A cast cylinder head has open pockets that collect paper dust. This cover closes its top, sides and end, and leaves every connection usable. x runs outward from the barrel's end, y from the centre plane, z from the mounting face.

- The head is 91.4 mm wide, 62.7 mm high and 43.8 mm long, narrowing by 1° a side.
- Side bosses have faces at y ±46.5. At −y: 18.4 mm across at x 22.5, z 45 and 19; the cushion needle's boss, 12.6 mm wide at z 32 from x 0 to a round end centred on x 8.5, with a 7.5 mm neck to the lower port's. At +y: 15 mm at x 22.5, z 45. Ramps on the bosses ease a cover on from the end.
- End bosses: 18.4 mm, at y 0, z 36 and y −21, z 27.
- Keys come from above at x 4.5, y ±5 and x 25 and 35, y 0; 14 mm screw wells at x 36, y ±36.
- No air pressure. Must come off for service.
- 2,000 a year.

With no pressure to hold, a thin ABS moulding is enough, and it can spring over the head's own bosses without screws. The wall is 1.2 mm thick.

The barrel-side edges of the port windows hold the cover. There the inside of each wall lies about 45.9 mm from the centre, and the boss faces stand at 46.5 mm. The port windows therefore catch by about 0.6 mm. The bosses are square on that side, so for service the walls must be sprung out by as much before the cover is drawn off. The side windows have 0.4 mm of play round the bosses and the neck, so fittings still seal on metal.

The cover slides on along x, which is also its mould's main draw, with 0.5° of draft. Its lower edge stops at z 2, clear of the machine frame. Holes of 3 mm admit the keys, and 14 mm holes match the screw wells.

The part in CadQuery (millimetres):

```python
"""Left port cover. It is drawn along +x and then mirrored, so the brief's outward x runs towards -x here; y and z are the brief's."""

from math import atan2, degrees, dist
import cadquery as cq

AXIS_Z = 36
HEAD_L = 45
PASSAGE_Z = 19
BAND_TOP = 60.5
BAND_T = 0.15
PORT_PAD_D, SMALL_PAD_D, NEEDLE_PAD_D, PAD_NECK = 18.4, 15, 12.6, 7.5
PORT_X, UPPER_Z, LOWER_Z = 22.5, 45, PASSAGE_Z
END_PORTS = [(0, AXIS_Z), (-21, 27)]
MOUNT_X = 36
MOUNT_Y = 36
MOUNT_SEAT_D = 14
CLAMP_T = 0.91
PLATE_Z = BAND_TOP - BAND_T - CLAMP_T
BAND_SCREWS, CLAMP_SCREWS = [(4.5, -5), (4.5, 5)], [(25, 0), (35, 0)]
COVER_HALF, COVER_TOP, COVER_FOOT, COVER_RIM, COVER_WALL, COVER_DRAFT = 47.2, 64.3, 2, 0.3, 1.2, 0.5
COVER_EDGE, WINDOW_PLAY, KEY_HOLE_D = 1.4, 0.4, 3
NEEDLE_X, NEEDLE_Z = 8.5, 32
TABLE_HALF = 59


def near_pads(hand, grow=0):
    """Bosses of the two side ports and the needle, as (x, z). A neck joins the needle to the port of its own chamber."""
    own = UPPER_Z if hand > 0 else LOWER_Z
    neck_d = PAD_NECK + 2 * grow
    neck_l = dist((NEEDLE_X, NEEDLE_Z), (PORT_X, own)) + neck_d
    neck_angle = degrees(atan2(own - NEEDLE_Z, PORT_X - NEEDLE_X))
    needle_d = NEEDLE_PAD_D + 2 * grow
    return (
        cq.Workplane("XZ")
        .pushPoints([(PORT_X, UPPER_Z), (PORT_X, LOWER_Z)])
        .circle(PORT_PAD_D / 2 + grow)
        .extrude(TABLE_HALF)
        .moveTo((PORT_X + NEEDLE_X) / 2, (own + NEEDLE_Z) / 2)
        .slot2D(neck_l, neck_d, neck_angle)
        .extrude(TABLE_HALF)
        .moveTo(0, NEEDLE_Z)
        .slot2D(2 * NEEDLE_X + needle_d, needle_d)
        .extrude(TABLE_HALF)
    )


def far_pad(grow=0):
    return cq.Workplane("XZ").moveTo(PORT_X, UPPER_Z).circle(SMALL_PAD_D / 2 + grow).extrude(-TABLE_HALF)


def port_cover_form(inset=0, foot=COVER_FOOT):
    """The port cover's outside, or with inset the room inside it."""
    top = COVER_TOP - inset
    return (
        cq.Workplane("YZ", origin=(COVER_RIM, 0, 0))
        .moveTo(0, (foot + top) / 2)
        .rect(2 * (COVER_HALF - inset), top - foot)
        .extrude(HEAD_L - COVER_RIM - inset, taper=COVER_DRAFT)
        .edges()
        .filter(lambda e: e.Center().x > PORT_X / 2 and e.Center().z > LOWER_Z)
        .fillet(COVER_EDGE - inset / 2)
    )


def top_windows():
    return (
        cq.Workplane("XY", origin=(0, 0, PLATE_Z))
        .pushPoints([(MOUNT_X, -MOUNT_Y), (MOUNT_X, MOUNT_Y)])
        .circle(MOUNT_SEAT_D / 2)
        .extrude(10)
        .pushPoints([*BAND_SCREWS, *CLAMP_SCREWS])
        .circle(KEY_HOLE_D / 2)
        .extrude(10)
    )


def port_cover_shell(hand):
    """A port cover along +x."""
    end_windows = (
        cq.Workplane("YZ")
        .pushPoints(END_PORTS)
        .circle(PORT_PAD_D / 2 + WINDOW_PLAY / 2)
        .extrude(HEAD_L)
    )
    return (
        port_cover_form()
        .cut(port_cover_form(COVER_WALL, 0))
        .cut(near_pads(hand, WINDOW_PLAY))
        .cut(far_pad(WINDOW_PLAY))
        .cut(top_windows())
        .cut(end_windows)
    )


result = port_cover_shell(-1).mirror("YZ")
```
